The hand rest of a wax embedding station is a thin plastic skin, and this frame takes the forearms' weight off it above a waste drawer. Measured from the top of the drawer bay's roof, the bay's centreline and the station's front face, the skin's underside is 62.5 mm up between 50 and 61 mm back and curves gently down ahead of that; the roof has 3.3 mm holes 93.5 mm to each side, 70 mm back; 6 mm drain tubes come down 60 mm to each side, 67 mm back; a heated plate starts 62.5 mm back with its underside 54.5 mm up; and a cooler stands 102 mm to one side. One frame may have to take the whole 100 N, in warm, dry air, and 300 frames are needed a year.

The load comes down just ahead of the heated plate, while the fixing holes lie behind that line, so the frame is a Z. A lip reaches 14 mm forward under the skin, an upright web stands ahead of the plate, and a foot reaches 19 mm back over the holes. Galvanised steel of 1.5 mm, laser-cut and bent twice, needs no tool of its own.

The frame is 62.3 mm high, so it stays 0.2 mm under the skin and does not push it up. It is 200 mm long. An opening 152 mm wide in foot and lower web lets the drain tubes pass with 13 mm to spare, and leaves two feet 24 mm wide.

These feet are the weakest section. With 100 N at the lip's front edge, right above one foot and 15.5 mm ahead of its bend's end, the stress is 1,550 N·mm / (24 × 1.5² / 6) = 172 MPa, against about 200 MPa yield. The margin is small, so this is to be tested.

CAD program (CadQuery, mm):

```python
"""Rest frame. Stands over a drawer's guides and takes the forearm's weight off the shell. Lies on its web, its top toward +x and its front toward +z.

The origin is the middle of the web's rear face: on the bay's centreline, 31.15 above the roof and 60 behind the station's front face.
"""

import cadquery as cq

SIDES = (-1, 1)

RIVET_HOLE = 3.3
STEEL = 1.5
GUIDE_LIP = 17
GUIDE_PLAY = 1
GUIDE_HOLE, GUIDE_HOLES = 10.5, (70, 120)  # from its wall, from the front
FRAME_Y, FRAME_H, FRAME_LIP, FRAME_FOOT, FRAME_LEG, FRAME_ARCH = 60, 62.3, 14, 19, 24, 9  # under the hand rest
BIN_W = 164

GUIDE_X = BIN_W / 2 + GUIDE_PLAY
BAY_HALF = GUIDE_X + GUIDE_LIP

top = FRAME_H / 2
bend = 2 * STEEL  # outside radius; the inside radius is the sheet's thickness

# The folded section: the lip bent up at the top, the foot bent down at the bottom
frame = (
    cq.Workplane("XZ")
    .moveTo(-top + bend, 0)
    .lineTo(top - bend, 0)
    .tangentArcPoint((top, bend), relative=False)
    .lineTo(top, FRAME_LIP)
    .lineTo(top - STEEL, FRAME_LIP)
    .lineTo(top - STEEL, bend)
    .tangentArcPoint((top - bend, STEEL), relative=False)
    .lineTo(-top + bend, STEEL)
    .tangentArcPoint((-top, STEEL - bend), relative=False)
    .lineTo(-top, STEEL - FRAME_FOOT)
    .lineTo(-top + STEEL, STEEL - FRAME_FOOT)
    .lineTo(-top + STEEL, STEEL - bend)
    .tangentArcPoint((-top + bend, 0), relative=False)
    .close()
    .extrude(BAY_HALF, both=True)
)

# The arch between the legs
arch = (
    cq.Workplane("XY")
    .box(2 * FRAME_ARCH, 2 * (BAY_HALF - FRAME_LEG), 2 * FRAME_FOOT)
    .edges("|Z")
    .fillet(4)
    .translate((-top, 0, 0))
)

# Rivet holes through the feet
rivets = (
    cq.Workplane("YZ", origin=(-top, 0, 0))
    .pushPoints([(side * (GUIDE_X + GUIDE_HOLE), FRAME_Y - GUIDE_HOLES[0]) for side in SIDES])
    .circle(RIVET_HOLE / 2)
    .extrude(STEEL)
)

result = frame.cut(arch).cut(rivets)
```
